We need 6,000 small screws a year, two per instrument, each holding a leaf spring to the inside of a forceps handle.

Starting from the handle face: the leaf is 1 mm thick with a 2.7 mm hole, and below it is a blind M2.5 × 0.45 thread, tapped 3.6 mm deep and drilled to 4.3 mm. With the tool open, the opposite handle stands about 56 mm away, straight in front of the screw, so only an offset driver gets in.

The spring levers against the screw with a pull of about 75 N at a full squeeze. A repairer must be able to take the screw out and put it back. Gloved fingers may brush the head, and the screw sees washing and 134 °C steam.

With 1 mm of leaf to pass, a length of 3.2 mm under the head puts 2.2 mm into the handle. That is more than four pitches, and the tip stops 1.4 mm short of the end of the tapping. The 75 N pull gives only 75 / 3.4 mm² = 22 MPa in the thread, so stainless 304 is strong enough and needs no hardening.

The blank is cold headed from wire and the thread is rolled, which suits 6,000 small pieces. The thread runs out at a plain neck, 2.2 mm in diameter and 0.5 mm long, which lies within the leaf's thickness.

The head is 4.4 mm across, to cover the 2.7 mm hole, and 2.2 mm high. A 1.7 mm radius round its top spares gloves. A plain slot 0.6 mm wide takes an offset driver. It is 1.1 mm deep and leaves 1.1 mm of head beneath it.

The model, in FreeCAD:

```python
"""Spring screw. Z = 0 is the underside of the head, where it meets the leaf; the handle face lies at Z = -1."""

import FreeCAD as App
import Part
from FreeCAD import Vector

THREAD_D = 2.5
SCREW_L = 3.2
SHANK_D, SHANK_L = 2.2, 0.5  # where the rolled thread runs out
HEAD_D, HEAD_H, HEAD_R = 4.4, 2.2, 1.7
DRIVE_W = 0.6
DRIVE_DEPTH = 1.1

head = Part.makeCylinder(HEAD_D / 2, HEAD_H)
top_edges = [e for e in head.Edges if e.BoundBox.ZMin > HEAD_H / 2]
head = head.makeFillet(HEAD_R, top_edges)
shank = Part.makeCylinder(SHANK_D / 2, SHANK_L, Vector(0, 0, -SHANK_L))
thread = Part.makeCylinder(THREAD_D / 2, SCREW_L - SHANK_L, Vector(0, 0, -SCREW_L))
drive = Part.makeBox(
    2 * HEAD_D,
    DRIVE_W,
    2 * DRIVE_DEPTH,
    Vector(-HEAD_D, -DRIVE_W / 2, HEAD_H - DRIVE_DEPTH),
)

result = head.multiFuse([shank, thread]).cut(drive).removeSplitter()
Part.show(result)
```
